- Ties the two sills of a low-floor bus together, and carries floor and battery packs.
- Datum: the member's centre. y runs across the bus, z upward.
- The sills' inner faces are at y ±1,005; the sills reach from z -70 to +70. The floor lies on top at +70, and nothing may hang below -70.
- Members stand 1,240 apart, with at least 1,155 clear between them for the packs.
- Load: 15 kN of passengers and 3.3 kN of battery, spread over the length, at up to 3 g. At the first and last member, sheet walls above carry the axle loads.
- Cables and hoses pass through at y ±935 and ±972, z -39, -7 and +25, each in a bush of 25.
- An M8 earth stud sits on the rear face at y -875, z -35, on all members but the last.
- 200 a year.

The height is given by floor and ground clearance and the width by the packs, so a standard box tube of 80 x 140 fits. I saw it from S355 to 2,010 with square ends, ready to weld between the sills.

With a wall of 8 and rounded corners the section has 105,000 mm³. The load gives 18.3 kN x 2.01 m / 8 = 4.6 kN m, which is 44 MPa, or 131 MPa at 3 g.

The twelve duct holes go through both side walls near the ends, where bending is small but shear is greatest. Three holes in a column leave 49 of the 124 of inner height. At 3 g, 27.5 kN over 2 x 8 x 49 mm² is 35 MPa, so the holes need no collars. Steel of 7 stays between them.

The earth stud's hole is tapped M8 in the rear wall only. All four members are drilled alike, so any one fits any place.

The part in CadQuery (millimetres):

```python
"""Cross member. x runs along it from the end at the brief's y -1,005, y points to the front of the bus, and z is the brief's.
FLOOR_DUCTS and PACK_EARTH give the brief's y, and heights above the road, which are 250 more than the brief's z."""

import cadquery as cq


def grid(us, vs):
    return [(u, v) for u in us for v in vs]


MAIN_TUBE = (80, 140, 8)
FRAME_TOP = 320
SILL_IN = 1005
PACK_EARTH = (-875, 215)
FLOOR_DUCTS, FLOOR_DUCT = grid((-935, -972), (211, 243, 275)), 25  # y, z of the cables and hoses under the floor, on either side
SIDE = "XZ"
FRONT = "YZ"


def box_tube(section, length):
    """A box section (width, height, wall) along x from 0."""
    width, height, wall = section
    outside = cq.Workplane(FRONT).rect(width, height).extrude(length).edges("|X").fillet(2 * wall)
    inside = (
        cq.Workplane(FRONT)
        .rect(width - 2 * wall, height - 2 * wall)
        .extrude(length)
        .edges("|X")
        .fillet(wall)
    )
    return outside.cut(inside)


ducts = [(SILL_IN + side * y, z - FRAME_TOP + 70) for side in (1, -1) for y, z in FLOOR_DUCTS]
duct_holes = cq.Workplane(SIDE).pushPoints(ducts).circle(FLOOR_DUCT / 2).extrude(50, both=True)
earth_hole = (
    cq.Workplane(SIDE)
    .center(SILL_IN + PACK_EARTH[0], PACK_EARTH[1] - FRAME_TOP + 70)
    .circle(8 / 2)
    .extrude(50)
)

result = box_tube(MAIN_TUBE, 2 * SILL_IN).cut(duct_holes).cut(earth_hole)
```
